Grippers are screwed to the lower end of a robot's quill, and this part joins the two. Heights in mm up from the tool face.

- Tool side: ISO 9409-1-50-4-M6, so 63 across, a 31.5 recess, four M6 on 50 and a 6 dowel hole.
- Quill: 25 across with an 18 bore, hardened, its end at height 14. Straight ball grooves of 4 diameter run along it, 0.9 deep.
- A rubber washer, 38 across, lies on top at height 50. At the end of the stroke it enters a cup of 46 bore, 9 deep.
- Loads: 15 kg, 560 N sideways at the tool face, 590 N along the quill, 30 N m about it in both directions.
- It must come off for repair without harming the quill.
- It works above open goods: no coating that can flake.
- 500 a year.

The quill is hard and must stay unmarked, so the flange clamps it. A 40 mm hub surrounds it over 36 mm, down to a shoulder that takes pushes from the tool. The hub is slit on one side by 2 mm. The slit ends in a 7 mm radial hole, and two M4 screws draw the upper part together.

The 30 N m are 2.4 kN at the quill's surface. I don't leave that to friction alone: two M3 set screws stand in one of the ball grooves and also fix the angle of the dowel hole. Downward pulls hang on the clamp's friction, which is to be tested.

The hub is narrower than the 46 mm cup because the clamp screws' heads reach about 21.7 mm from the axis. The plate is 10 mm thick, all of it thread for the M6 screws.

Stainless 303 needs no coating and turns easily, which suits a part with this much drilling and turning.

The model, in CadQuery:

```python
"""Tool flange. The tool face lies at z = 308, so a height in the brief is z - 308."""

import cadquery as cq

CLEARANCE = {3: 3.4, 4: 4.5, 5: 5.5, 6: 6.6}  # ISO 273 medium
LEAD_IN = 0.5

QUILL_D = 25
QUILL_BORE = 18
QUILL_Z = (322, 767)
SPLINE_TURNS = (16, 44)
FLANGE_Z = 308
FLANGE_TOP = 358
FLANGE_HUB = 40
FLANGE_PROFILE = [(15.75, FLANGE_Z), (31.5, FLANGE_Z), (31.5, 315), (29.5, 315), (29.5, 318), (FLANGE_HUB / 2 + 1, 318), (FLANGE_HUB / 2, 319), (FLANGE_HUB / 2, FLANGE_TOP),
                  (QUILL_D / 2, FLANGE_TOP), (QUILL_D / 2, QUILL_Z[0]), (QUILL_BORE / 2, QUILL_Z[0]), (QUILL_BORE / 2, FLANGE_Z + 6), (15.75, FLANGE_Z + 6)]  # ISO 9409-1-50-4-M6
FLANGE_LEAD_INS = [(15.75, FLANGE_Z), (31.5, FLANGE_Z), (31.5, 315), (29.5, 318), (FLANGE_HUB / 2, FLANGE_TOP), (QUILL_D / 2, FLANGE_TOP)]
FLANGE_GROOVE = (38.5, 324, 326)
SLIT, SLIT_END, CLAMP_SEAT = 2, 332, 5
FLANGE_TURN = 200
FLANGE_KEY_TURN = SPLINE_TURNS[1] + 240 - FLANGE_TURN
FLANGE_CLAMP = [(16.2, z) for z in (351, 342)]

body = (
    cq.Workplane("XZ")
    .polyline(FLANGE_PROFILE)
    .close()
    .revolve(360, (0, 0, 0), (0, 1, 0))
    .edges("%CIRCLE")
    .filter(lambda e: (round(e.radius(), 3), round(e.Center().z, 3)) in FLANGE_LEAD_INS)
    .chamfer(LEAD_IN)
)

groove_d, groove_z0, groove_z1 = FLANGE_GROOVE
groove = (
    cq.Workplane("XY", origin=(0, 0, groove_z0))
    .circle((FLANGE_HUB + 1) / 2)
    .circle(groove_d / 2)
    .extrude(groove_z1 - groove_z0)
)

slit = (
    cq.Workplane("XY", origin=(FLANGE_HUB / 2, 0, SLIT_END))
    .rect(FLANGE_HUB / 2, SLIT)
    .extrude(FLANGE_TOP - SLIT_END)
)
slit_hole = cq.Workplane("YZ", origin=(FLANGE_HUB / 2, 0, SLIT_END)).circle(7 / 2).extrude(-9)

tool_screws = (
    cq.Workplane("XY", origin=(0, 0, FLANGE_Z))
    .polarArray(50 / 2, 45, 360, 4)
    .circle(6 / 2)
    .extrude(10)
)
tool_dowel = cq.Workplane("XY", origin=(50 / 2, 0, FLANGE_Z)).circle(6 / 2).extrude(10)

flange_key = (
    cq.Workplane("YZ", origin=(FLANGE_HUB / 2, 0, 0))
    .pushPoints([(0, 346), (0, 326)])
    .circle(3 / 2)
    .extrude(-((FLANGE_HUB - QUILL_D) / 2 + 0.5))
    .rotate((0, 0, 0), (0, 0, 1), FLANGE_KEY_TURN)
)

# Screws across the slit: a counterbored hole on one side, the thread on the other.
clamp_clearance = cq.Workplane("XZ").pushPoints(FLANGE_CLAMP).circle(CLEARANCE[4] / 2).extrude(-FLANGE_HUB / 2)
clamp_seats = (
    cq.Workplane("XZ", origin=(0, FLANGE_HUB / 2, 0))
    .pushPoints(FLANGE_CLAMP)
    .circle(7.5 / 2)
    .extrude(FLANGE_HUB / 2 - CLAMP_SEAT)
)
clamp_threads = cq.Workplane("XZ").pushPoints(FLANGE_CLAMP).circle(4 / 2).extrude(FLANGE_HUB / 2)

result = (
    body.cut(groove)
    .cut(slit)
    .cut(slit_hole)
    .cut(tool_screws)
    .cut(tool_dowel)
    .cut(flange_key)
    .cut(clamp_clearance)
    .cut(clamp_seats)
    .cut(clamp_threads)
)
```
